- Mounts a grooved track roller on a carriage plate, in a fixed place.
- Roller: bore 5, inner ring 8 across and 8 wide, outside 17. Only the inner ring may be clamped.
- The roller's middle must be 7 mm from the plate.
- The plate has an M3 thread on the roller's axis. The screw has a wide flange under its head.
- Place on the plate: within about 0.05 of the thread's axis, as the roller runs on a fixed rod.
- Load from the rod: up to 100 N along the axis, acting 10.5 from it, in line with the rod's centre, and as much across it at the roller's middle.
- Laboratory air with some solvent vapour; no maintenance.
- 2000 a year.

All surfaces are round and on one axis, and 2000 a year suit a bar lathe. Stainless 303 cuts freely and needs no coating, which would spoil the fit.

A shoulder 8 across and 3 high sets the roller's height: 3 plus half its width is 7. It is as large as the inner ring, so the outer ring turns free.

The spigot is 4.98 across, a slip fit in the roller. It is 7.8 long, 0.2 short of the ring, so the screw's flange clamps the ring and not the bush. A chamfer of 0.3 helps the roller on.

The bore is 3.1. With an M3 screw that lets the bush shift 0.05 to any side, as allowed.

Across the axis, 100 N act 4 mm above the shoulder: 400 N mm. Along it, 100 N act 10.5 off centre, as the groove's flank is pressed in line with the rod's centre: 1050 N mm. On a tube of 4.98 by 3.1 the two make 141 MPa at most, even without the screw's help.

CAD program (FreeCAD, mm):

```python
"""Plain bush."""

import FreeCAD as App
import Part
from FreeCAD import Vector

ROLLER_W = 8
ROLLER_BORE = 5
BUSH_D = 8
BUSH_H = 3
BUSH_BORE = 3.1
SLIP = 0.02

top = BUSH_H + ROLLER_W - 0.2  # short of the roller, so that the screw clamps the inner ring

flange = Part.makeCylinder(BUSH_D / 2, BUSH_H)
stem = Part.makeCylinder((ROLLER_BORE - SLIP) / 2, top)
stem = stem.makeChamfer(0.3, [e for e in stem.Edges if e.CenterOfMass.z > top - 0.01])
bush = flange.fuse(stem).removeSplitter()
bush = bush.cut(Part.makeCylinder(BUSH_BORE / 2, top + 2, Vector(0, 0, -1)))

result = bush
Part.show(result)
```
